Job: carry the magnets of a six-pole servo rotor and pass their flux and torque to the shaft. 3,000 a year.

The shaft's seat is ground to 14.025 mm and is 57 mm long. There are 18 magnets, three along the length for each pole. Each has a flat base 10.5 mm wide, is 3.25 high and 18.8 long, and has a crown of 13.3 mm radius that must be concentric with the shaft. They are bonded with 0.05 mm of glue and wrapped afterwards. The stator round them has nine slots, and the customer's axis must turn smoothly at low speed, so cogging has to be kept down. Peak torque is 2 N m, and speed 4,500 rpm.

The magnets' field stands still in the core, so it needn't be laminated: solid free-cutting steel, turned and reamed from bar, carries the flux.

The crown radius less magnet and glue puts each seat 10 mm from the axis. Six such flats make a hexagon 20 mm across, with sides of 11.5 mm for the 10.5 mm magnets and 3 mm of steel over the bore.

Nine slots and six poles cog 18 times a turn, every 20 degrees. I cut the flats in three rows of 19 mm, each turned 6.67 degrees from the last, so the rows pull against each other. A side cutter no wider than a row mills them, fed across the core: the outer rows' corners stand 0.6 mm above the middle row's flats and bar the way from the ends.

The bore is 14 H6, at least 0.01 tight on the shaft. That gives about 38 MPa, and 38 x π x 14 x 57 x 0.1 x 7 = 67 N m of grip, far over 2. So there is no key. Both ends of the bore have a 0.4 mm lead-in for pressing.

The part in CadQuery (millimetres):

```python
"""Rotor core. One flat for each magnet; the rows are turned against each other."""

import math
import cadquery as cq

LEAD_IN = 0.4
SHEET, SHEETS = 0.5, 114
STACK_L = SHEET * SHEETS
SLOTS = 9
POLES = 6
MAGNET_ROWS = 3
ROW_SKEW = 360 / math.lcm(SLOTS, POLES) / MAGNET_ROWS  # a third of the cogging's period from row to row, which leaves 0.5% of the rated torque
CORE_AF = 20
CORE_BORE = 14

MAGNET_L = STACK_L / MAGNET_ROWS
ROW_ANGLES = [(row - MAGNET_ROWS // 2) * ROW_SKEW for row in range(MAGNET_ROWS)]

core = cq.Workplane("XY")
for row, angle in enumerate(ROW_ANGLES):
    core = core.union(
        cq.Workplane("XY")
        .workplane(offset=row * MAGNET_L)
        .polygon(POLES, CORE_AF, circumscribed=True)
        .extrude(MAGNET_L)
        .rotate((0, 0, 0), (0, 0, 1), angle)
    )

core = core.faces(">Z").workplane(origin=(0, 0, 0)).hole(CORE_BORE)
core = core.edges("%CIRCLE").chamfer(LEAD_IN)

result = core
```
